A motor's rotor has eight separate magnetic poles, each on a steel rod, and one of these discs at each end joins the rods to the shaft. The shaft's seat measures 42.07 mm; under the front disc only, a 4 mm wide key stands 1.5 mm proud, in line with one rod. The rods are 9.03 mm thick, on an 84 mm circle, evenly spaced. At 2,000 rpm each rod pulls outwards with 0.7 kN, shared by its two discs, and the rotor's peak torque is 78 N m. The disc touches the poles' ends and must not lead flux from one to the next. The rear one passes through a 111.4 mm bore at assembly, and both turn inside windings 117 mm across. It runs hot, which takes 0.025 mm from a shrink fit. 8,000 are needed each year.

The disc touches all eight poles, so it has to be non-magnetic: stainless 303, turned from bar. At 106 mm across it clears the bore and keeps 6.5 mm of metal outside the rod holes.

Torque goes through a shrink fit, not the key. The bore is ground to 42 mm for 0.07 mm of grip. Hot, 0.045 mm is left: 0.045/42 x 200,000 x 0.42 = 90 MPa on 10 mm of bearing length, which at a friction of 0.12 holds about 300 N m. The thickness of 12 mm gives that length after a 1 mm chamfer at each end. Cold, the full 0.07 mm may yield the bore, so the grip should be tried after heat cycles.

The rod holes are reamed to 9 mm for a press fit. The keyway is 1.8 mm deep, clear of the key's top, and only clocks the disc; at the rear it stays empty.

The part in CadQuery (millimetres):

```python
"""Rotor end plate."""

import cadquery as cq

LEAD_IN = 0.5
POLES = 8
ROD_D = 9
ROD_PCD = 84
ROTOR_PLATE_D = 106
ROTOR_PLATE_T = 12
ROTOR_SEAT_D = 42
KEY = (4, 4, 10)  # DIN 6885 A; it clocks the poles to the shaft, and the shrink fit carries the torque
KEYWAY_DEPTH = 1.8

keyway = cq.Workplane("XY").box(
    ROTOR_SEAT_D / 2 + KEYWAY_DEPTH, KEY[0], ROTOR_PLATE_T, centered=(False, True, False)
)

plate = (
    cq.Workplane("XY")
    .circle(ROTOR_PLATE_D / 2)
    .circle(ROTOR_SEAT_D / 2)
    .extrude(ROTOR_PLATE_T)
    .edges("%CIRCLE")
    .chamfer(2 * LEAD_IN)
    .faces(">Z")
    .workplane(origin=(0, 0, ROTOR_PLATE_T))
    .polarArray(ROD_PCD / 2, 0, 360, POLES)
    .hole(ROD_D)
    .cut(keyway)
)

result = plate
```
